A servo motor's laminated steel core needs a body that holds it, centres both end housings and sheds its heat. Heights are from the rear housing's face.

- Outside diameter: 165 mm. The housings' faces are 64 mm apart, and four 1/4 inch tie bolts, outside the shell on a 179 mm circle, clamp it between them.
- Each housing has a 158 H7 register, 5.5 mm deep, and a 2.5 mm pin at radius 77.5 mm, 180°, that reaches 2.5 mm into the shell's end.
- Core: 152 mm across, from 4 to 60 mm, bonded in. Its 3 mm key stands out to radius 77.2 mm at 200°.
- A nameplate is held by four 2 mm grooved pins, 5 mm long through a 0.8 mm plate, at -39° and 19°, heights 11 and 61 mm.
- Torque: 30 N m peak, either way.
- Heat: about 210 W from the whole motor, without a fan, in air of 40 °C; an aluminium plate 450 x 450 x 12 mm, to which the motor is bolted, takes part of it; surface near 95 °C.
- Yearly need: 400.

Cast iron grows with heat almost as the steel core does. Aluminium would grow 0.13 mm more across 152 mm over 75 K, and strain the bond.

The outside carries V grooves, 3 mm deep at a 5° pitch, which add about 30 % to the girth for cooling. They leave 3.5 mm of wall over the core. Sand cores form them, and each runs out in a ramp short of a plain rim.

Nine of the 72 places are left flat, in three like groups. Two of these lands take the nameplate's pins, in holes 4.5 mm deep that stay blind. Another lies over the core's keyway, where 5.1 mm of iron remains instead of 2.1 mm.

Each end has a spigot 158 mm across and 5 mm long, with a 2.7 mm notch for the pin. The core slides in from the front to a 148 mm shoulder, so its height needs no gauge. The keyway is broached right through.

CAD program (CadQuery, mm):

```python
"""Stator shell."""

import math
import cadquery as cq

SEAT_PLAY = 0.04
GUIDE_PLAY = 0.1  # across the keyway for the core's key
LEAD_IN = 0.5
STATOR_D, STATOR_L = 165, 64
GROOVE_PITCH, GROOVE_W, GROOVE_DEPTH, GROOVE_ROOT = 5, 6.4, 3, 0.8
GROOVE_FROM, GROOVE_TO, GROOVE_RAMP = 2.5, 59.5, 3
LANDS = [group + side for group in (50, 170, 290) for side in (-30, 0, 30)]  # flat strips, where a groove is left out
GROOVES = [a for a in range(0, 360, GROOVE_PITCH) if a not in LANDS]
REGISTER_D, REGISTER_L = 158, 5  # spigots and registers are a location fit, H7/js6
CORE_STOP_D, CORE_FROM = 148, 4
CORE_KEY, CORE_KEY_ANGLE = (3, 3, 36, 1.8, 1.4), 200  # width, height, length, depth in the core, in the shell; behind a tooth and under a land
CLOCK_PIN_R = 77.5
CLOCK_PIN_ANGLE = 180
CLOCK_PIN_UP = 3
CLOCK_NOTCH = 2.7
CORE_D = 152
REAR_L = 70
COVER_T = 4
COVER_RECESS = 1
PLATE_H = 56
PLATE_ANGLE = -10
PLATE_PIN_ANGLE = 29
PLATE_PIN_INSET = 3
DRIVE_PIN_D = 2
DRIVE_PIN_HOLE = 4.5
REAR_Z = COVER_T - COVER_RECESS
STATOR_Z = REAR_Z + REAR_L
BELL_Z = STATOR_Z + STATOR_L
PLATE_Z = BELL_Z - PLATE_H / 2


def polar(r, angle):
    return r * math.cos(math.radians(angle)), r * math.sin(math.radians(angle))


def radial(angle, r=0, z=0):
    """A plane that looks outward at that angle, with its x level and its y up."""
    return cq.Plane(origin=(*polar(r, angle), z), xDir=(*polar(1, angle + 90), 0), normal=(*polar(1, angle), 0))


CLOCK_SPOT = polar(CLOCK_PIN_R, CLOCK_PIN_ANGLE)
PLATE_PIN_ANGLES = [PLATE_ANGLE - PLATE_PIN_ANGLE, PLATE_ANGLE + PLATE_PIN_ANGLE]
PLATE_PIN_RISE = PLATE_H / 2 - PLATE_PIN_INSET


def hub_keyway(bore, key, z, angle, length, play=0):
    return (
        cq.Workplane(origin=(0, 0, z))
        .transformed(rotate=(0, 0, angle))
        .rect(bore / 2 + key[4], key[0] + play, centered=(False, True))
        .extrude(length)
    )


def cooling_grooves():
    """V grooves that run out in a ramp at each end."""
    r, middle, length = STATOR_D / 2, (GROOVE_FROM + GROOVE_TO) / 2, GROOVE_TO - GROOVE_FROM
    groove = (
        cq.Workplane(radial(0, r - GROOVE_DEPTH, middle))
        .rect(GROOVE_ROOT, length - 2 * GROOVE_RAMP)
        .workplane(offset=GROOVE_DEPTH)
        .rect(GROOVE_W, length)
        .loft(ruled=True)
        .union(cq.Workplane(radial(0, r, middle)).rect(GROOVE_W, length).extrude(1))
    )
    return cq.Compound.makeCompound([groove.val().rotate((0, 0, 0), (0, 0, 1), a) for a in GROOVES])


r, c, register, bore, stop = STATOR_D / 2, LEAD_IN, REGISTER_D / 2, (CORE_D + SEAT_PLAY) / 2, CORE_STOP_D / 2
rear, front = -REGISTER_L, STATOR_L + REGISTER_L
shell = (
    cq.Workplane("XZ")
    .polyline([
        (stop, rear), (register - c, rear), (register, rear + c), (register, 0), (r - c, 0), (r, c),
        (r, STATOR_L - c), (r - c, STATOR_L), (register, STATOR_L), (register, front - c), (register - c, front),
        (bore + c, front), (bore, front - 2 * c), (bore, CORE_FROM), (stop, CORE_FROM),
    ])
    .close()
    .revolve(360, (0, 0, 0), (0, 1, 0))
    .cut(cooling_grooves())
)

for a in PLATE_PIN_ANGLES:
    pin_holes = (
        cq.Workplane(radial(a, r, PLATE_Z - STATOR_Z))
        .pushPoints([(0, -PLATE_PIN_RISE), (0, PLATE_PIN_RISE)])
        .circle(DRIVE_PIN_D / 2)
        .extrude(-DRIVE_PIN_HOLE)
    )
    shell = shell.cut(pin_holes)

for z in (rear, front):
    notch = (
        cq.Workplane(origin=(*CLOCK_SPOT, z))
        .transformed(rotate=(0, 0, CLOCK_PIN_ANGLE))
        .box(10, CLOCK_NOTCH, 2 * CLOCK_PIN_UP)
    )
    shell = shell.cut(notch)  # for the clocking pins

shell = shell.cut(hub_keyway(CORE_D, CORE_KEY, rear, CORE_KEY_ANGLE, front - rear, GUIDE_PLAY))

result = shell
```
